Telescopic column sections slide on plastic pads, and their play is set after the column is built. This part holds one pad and sets it.

- It sits in an aluminium wall 5 mm thick. The opposite sliding face is 3.5 mm from the wall.
- It carries a steel disc 1 mm thick and a pad 2 mm thick, both 26 mm across with 7.2 mm bores.
- Play to be set: 0.05 mm. The pad may wear by 0.8 mm before anything hard touches the sliding face.
- Push on the pad: 900 N.
- Some are set from the wall's side and others from the pad's side, with a 4 mm hexagon key through a 6 mm hole.
- Backed off until the disc meets the wall, it must not stand out of the wall's far face, where another pad slides.
- 4800 a year, 32 in each column.

A short screw with a fine thread does all of this. With M10 x 1, the 0.05 mm of play is 18° of a turn. The threaded body reaches 4.5 mm into the wall. Set, its shoulder stands 0.45 mm out; backed off by that much, it is still inside the 5 mm wall. At 900 N the thread shears at about 13 MPa, counting half of its cylinder. Nothing clamps the screw, so it is set with medium threadlocker, which keeps it from turning.

A 7 mm dog carries disc and pad. It ends 0.8 mm below the new pad's face, which is the wear allowed. The 4.1 mm hexagon runs right through, so the key works from either end.

At 4800 a year it suits a bar lathe: turned, threaded and parted, then broached. Stainless 303 cuts freely and does not rust in the wall.

The model, in build123d:

```python
"""Pad adjuster. Its dog carries shim and pad; the key's hexagon runs right through, so it turns from either end."""

from collections import namedtuple
from build123d import *

DECK_Z = 100
COLUMN_FOOT_T = 12
COLUMN_WALL = 5
Section = namedtuple("Section", "w bottom top")
STOP_PIN_H = 4
CARRIER_FRAME_T = 12
OUTER = Section(163, DECK_Z + COLUMN_FOOT_T, 775)
MIDDLE = Section(146, OUTER.bottom + STOP_PIN_H + CARRIER_FRAME_T, 790)
ADJUSTER_D = 10
PAD_T = 2
SHIM_T = 1
PAD_PLAY = 0.05
PAD_WEAR = 0.8
DOG_D = 7
ADJUSTER_KEY = 4
SHIM_LIFT = (OUTER.w - MIDDLE.w) / 2 - COLUMN_WALL - PAD_PLAY - PAD_T - SHIM_T
ADJUSTER_IN = 4.5  # its length in the wall: backed off, it stays under the face that the next section's pad slides on


def corners(profile):
    """A turned profile of (diameter, z) or (diameter, z, chamfer) as points (r, z)."""
    points, out = [Vector(p[0] / 2, p[1]) for p in profile], []
    for k, (p, given) in enumerate(zip(points, profile)):
        neighbours = (points[k - 1], points[(k + 1) % len(points)])
        out += [p + (q - p).normalized() * given[2] for q in neighbours] if len(given) > 2 else [p]
    return [(round(p.X, 4), round(p.Y, 4)) for p in out]


def outline(points, plane=Plane.XY):
    face = Face(Wire.make_polygon(points))
    return plane * (face if face.normal_at().Z > 0 else -face)


def turn(profile, mode=Mode.ADD):
    revolve(outline(corners(profile), Plane.XZ), Axis.Z, mode=mode)


DOG_TIP = SHIM_LIFT + SHIM_T + PAD_T - PAD_WEAR
ADJUSTER_PROFILE = [(ADJUSTER_KEY, -ADJUSTER_IN), (ADJUSTER_D, -ADJUSTER_IN), (ADJUSTER_D, SHIM_LIFT, 0.5), (DOG_D, SHIM_LIFT), (DOG_D, DOG_TIP, 0.3), (ADJUSTER_KEY, DOG_TIP)]


def hex_socket(across, z, depth):
    with BuildSketch(Plane.XY.offset(z)) as socket:
        RegularPolygon(across / 2, 6, major_radius=False)
    extrude(socket.sketch, -depth, mode=Mode.SUBTRACT)


with BuildPart() as screw:
    turn(ADJUSTER_PROFILE)
    hex_socket(ADJUSTER_KEY + 0.1, DOG_TIP, DOG_TIP + ADJUSTER_IN)

result = screw.part
```
